- Top of the dust shoe round a router's cutter. It links a brush ring below to a suction spout above.
- Datum: the spindle's axis on the plate's underside; y to the rear, z up.
- Spindle: 52 mm case that comes down to z = 3; a 26 mm boss and the cutter go on below it.
- Arms at x = ±45: an M3 screw at y = −18, z = 4, and a tongue 2 mm deep and 3 mm thick at the same height, y = −10 to 26.
- Brush ring: 90 mm wide with round ends centred at y = −55 and −15. Magnets 6 × 3 mm at (±40.5, −55) and (±40.5, −29). Pegs 5.5 × 2.2 mm at (±40.5, −42).
- Spout: axis at y = −60, 46 mm bore, flange 2 mm above z = 8. Four such magnets, 28 mm from its axis at 45°, must meet the spout's in mid-gap. The hose pulls sideways.
- 1 a year.

Nearly everything here is a pocket or a hole in a flat plate, so it is printed in PETG on its underside. It is 8 mm thick: the side inserts and the arms' tongues fit at half height.

The case comes down to z = 3, inside that thickness, so a well 53.5 mm wide leaves a 2 mm floor, 1 mm below the case. A 28 mm hole in it passes the boss and the cutter.

The outline follows the brush ring in front and is square behind, where the arms' tongues keep it level.

A spigot of 45.6 mm, 8 mm high, fits the spout's bore and takes the hose's side pull, which magnets alone would not hold. Its own bore is 42 mm.

The spout's magnets sit 2 mm deep and stand 1 mm proud, to the middle of the gap. Those for the ring lie flush. The peg holes are 6.3 mm, with room for the scatter of two prints.

The model, in CadQuery:

```python
"""Dust plate. The spindle's axis is z, the underside lies at z = 0."""

import cadquery as cq

SIDES = (-1, 1)
INSERT_D, INSERT_L = 4, 5
MAGNET_H = 3
MAGNET_SEAT = 6.2
LEAD_IN = 0.5
CARRIAGE_W = 90
SHOE_T = 8
SHOE_CENTRES = (-55, -15)
SHOE_REAR = 28
SHOE_TOOL_HOLE = 28
SHOE_SCREW = -18
TONGUE = (-10, 26, 3, 2)
WELL_D = 53.5
WELL_DEPTH = 6
SPOUT_V = -60
SPOUT_MAGNETS = 56
GASKET_GAP = 2
SPIGOT_D, SPIGOT_BORE, SPIGOT_H = 45.6, 42, 8  # takes the side pull of the hose, which plugs into the spout
RING_WALL = 9
PEG_D = 5.5
PEG_PLAY = 0.8


def span(size, middle=0):
    return middle - size / 2, middle + size / 2


RING_MAGNET_V = (SHOE_CENTRES[0], SHOE_CENTRES[1] - 14)
RING_MAGNET_AT = [(x, v) for x in span(CARRIAGE_W - RING_WALL) for v in RING_MAGNET_V]
RING_PEGS = [(x, sum(RING_MAGNET_V) / 2) for x in span(CARRIAGE_W - RING_WALL)]

left, right = span(CARRIAGE_W)
underside = cq.Workplane("XY")
top = cq.Workplane("XY", origin=(0, 0, SHOE_T))
spout = cq.Workplane("XY", origin=(0, SPOUT_V, SHOE_T))

plate = (
    cq.Workplane("XY")
    .moveTo(left, SHOE_CENTRES[0])
    .threePointArc((0, SHOE_CENTRES[0] - CARRIAGE_W / 2), (right, SHOE_CENTRES[0]))
    .lineTo(right, SHOE_REAR + 2)
    .lineTo(left, SHOE_REAR + 2)
    .close()
    .extrude(SHOE_T)
    .edges("|Z").edges(">Y").fillet(2)
)
plate = plate.faces(">Z").edges().fillet(1.8)
plate = plate.faces("<Z").edges().chamfer(LEAD_IN)  # a round edge cannot lie on the printer's bed

plate = plate.copyWorkplane(underside).circle(SHOE_TOOL_HOLE / 2).cutBlind(SHOE_T)
plate = plate.copyWorkplane(top).circle(WELL_D / 2).cutBlind(-WELL_DEPTH)

plate = plate.copyWorkplane(spout).circle(SPIGOT_D / 2).extrude(SPIGOT_H)
plate = plate.faces(">Z").edges().chamfer(LEAD_IN)
plate = plate.copyWorkplane(spout).circle(SPIGOT_BORE / 2).cutThruAll()

plate = plate.copyWorkplane(underside).pushPoints(RING_MAGNET_AT).circle(MAGNET_SEAT / 2).cutBlind(MAGNET_H)
plate = plate.copyWorkplane(underside).pushPoints(RING_PEGS).circle((PEG_D + PEG_PLAY) / 2).cutBlind(MAGNET_H)
plate = (
    plate.copyWorkplane(spout)
    .polarArray(SPOUT_MAGNETS / 2, 45, 360, 4)
    .circle(MAGNET_SEAT / 2)
    .cutBlind(-(MAGNET_H - GASKET_GAP / 2))
)

for side in SIDES:
    flank = cq.Workplane("YZ", origin=(side * right, 0, SHOE_T / 2))
    plate = plate.copyWorkplane(flank).moveTo(SHOE_SCREW, 0).circle(INSERT_D / 2).cutBlind(-side * (INSERT_L + 2))
    plate = (
        plate.copyWorkplane(flank)
        .moveTo((TONGUE[0] + TONGUE[1]) / 2, 0)
        .rect(TONGUE[1] - TONGUE[0] + 0.4, TONGUE[2] + 0.2)
        .cutBlind(-side * (TONGUE[3] + 0.2))
    )

result = plate
```
